A toy dart launcher needs the piece between its spring and the dart. Only a dart may cock it: if someone pushes the piece back with a nail, it must run forward again when let go.

Stations run along the bore toward the muzzle. The spring is 4.2 mm across and seats at 17.8, round a 3.1 mm spigot that ends at 19.8. It should be 7.2 mm long when cocked and then gives 4.5 N, at 0.4 N/mm. The bore is at least 7.9 mm up to a shoulder at 29.2, then 6.3 mm up to 38.8. The dart's tail sits at 28.3 when cocked, and is pushed for 10 mm.

A latch plate crosses the bore from 30.8 to 32.3. At rest its edge stands 1.2 mm from the axis; it yields sideways to 0.7 N, and fully aside leaves a 6.4 mm hole. It drops into a neck on the dart. Quantity: 100,000 a year.

Two things decide the shape: the shoulder must end the stroke, and the latch must find nothing to hold.

The nose tapers from 6 mm to 1.2 mm over 3.3 mm, a cone of 36 degrees to the axis. Its tip passes the latch's edge, which stands 1.2 mm off the axis, and the cone then pushes the latch aside. The spring has several times the force that this takes.

Behind the nose, a 6 mm body runs in the 6.3 mm bore and through the open latch. A 7.6 mm flange, 1.2 mm thick, has its front face at 19.2 when cocked and meets the shoulder 10 mm later. The body is hollow, 4.4 mm wide, and takes the spring up to station 25, which gives the 7.2 mm length. It clears the spring's seat by 0.2 mm.

Acetal slides dry on bore and latch, and moulds in one shot. The gate sits on a flat 0.6 mm below the flange's rim, so its stub cannot rub.

CAD program (build123d, mm):

```python
"""Plunger."""

import math
from build123d import *

GATE_ROOM = 0.6
SPRING_SEAT = 17.8
DART_TAIL = 28.3
STROKE = 10
PLUNGER_D, PLUNGER_FLANGE_D, PLUNGER_T, PLUNGER_NOSE_D, PLUNGER_NOSE_L = 6, 7.6, 1.2, 1.2, 3.3  # the nose passes over the raised latch and the cone cams it aside, so that only a dart cocks the launcher
LAUNCH_SPRING = dict(wire=0.4, outer=4.2, active_coils=12, free_length=18.7, fitted_length=DART_TAIL - PLUNGER_NOSE_L - SPRING_SEAT)  # 4.5 N cocked, 0.025 J


def outline(points, z=0, inset=0):
    """A closed outline through (x, y) or (x, y, corner radius), moved in by inset."""
    spots = [Vector(p[0], p[1], z) for p in points]
    hand = math.copysign(1, sum(a.X * b.Y - b.X * a.Y for a, b in zip(spots, spots[1:] + spots[:1])))
    corners = []
    for k, (spot, point) in enumerate(zip(spots, points)):
        before, after = spot - spots[k - 1], spots[(k + 1) % len(spots)] - spot
        a, b = before.normalized(), after.normalized()
        turn = math.atan2(a.cross(b).Z, a.dot(b))
        middle = Vector(0, 0, 1).cross((a + b).normalized())
        spot = spot + middle * (hand * inset / math.cos(turn / 2))
        if len(point) < 3 or abs(turn) < 1e-3:
            corners.append([spot])
            continue
        lead = abs(math.tan(turn / 2))
        radius = max(min(point[2], 0.47 * min(before.length, after.length) / lead) - inset * hand * math.copysign(1, turn), 0.1)
        corners.append([spot - a * radius * lead, spot + middle * math.copysign(radius / math.cos(turn / 2) - radius, turn), spot + b * radius * lead])
    edges = []
    for corner, following in zip(corners, corners[1:] + corners[:1]):
        edges += [Edge.make_three_point_arc(*corner)] if len(corner) == 3 else []
        edges.append(Edge.make_line(corner[-1], following[0]))
    return Wire(edges)


def rectangle(x0, x1, y0, y1, *radius):
    return [(x0, y0, *radius), (x1, y0, *radius), (x1, y1, *radius), (x0, y1, *radius)]


def prism(points, z0, z1, draft=0, inset=0):
    """An outline drawn from z0 to z1, narrowing by the draft angle."""
    if not draft:
        return Solid.extrude(Face(outline(points, z0, inset)), (0, 0, z1 - z0))
    return Solid.make_loft([outline(points, z0, inset), outline(points, z1, inset + abs(z1 - z0) * math.tan(math.radians(draft)))], ruled=True)


def block(x0, x1, y0, y1, z0, z1, draft=0):
    return prism(rectangle(x0, x1, y0, y1), z0, z1, draft)


def turned(points, at=(0, 0, 0), axis=(0, 0, 1), x_dir=(0.6, 0.8, 0)):
    """A body of revolution from its profile (radius, height)."""
    return Plane(at, x_dir=x_dir, z_dir=axis) * Solid.revolve(Plane.XZ * Face(outline(points)), 360, Axis.Z)


r, hollow, back, seat = PLUNGER_D / 2, LAUNCH_SPRING["outer"] / 2 + 0.1, DART_TAIL - STROKE - 0.3, DART_TAIL - PLUNGER_NOSE_L
with BuildPart() as plunger:
    add(turned([(hollow + 0.08, back), (PLUNGER_FLANGE_D / 2, back), (PLUNGER_FLANGE_D / 2, back + PLUNGER_T), (r + 0.07, back + PLUNGER_T), (r, seat), (PLUNGER_NOSE_D / 2, DART_TAIL), (0, DART_TAIL), (0, seat), (hollow, seat)]))
    add(block(-r, r, -PLUNGER_FLANGE_D, GATE_ROOM - PLUNGER_FLANGE_D / 2, back - 1, back + PLUNGER_T + 1), mode=Mode.SUBTRACT)  # a flat for the gate

result = plunger.part
```
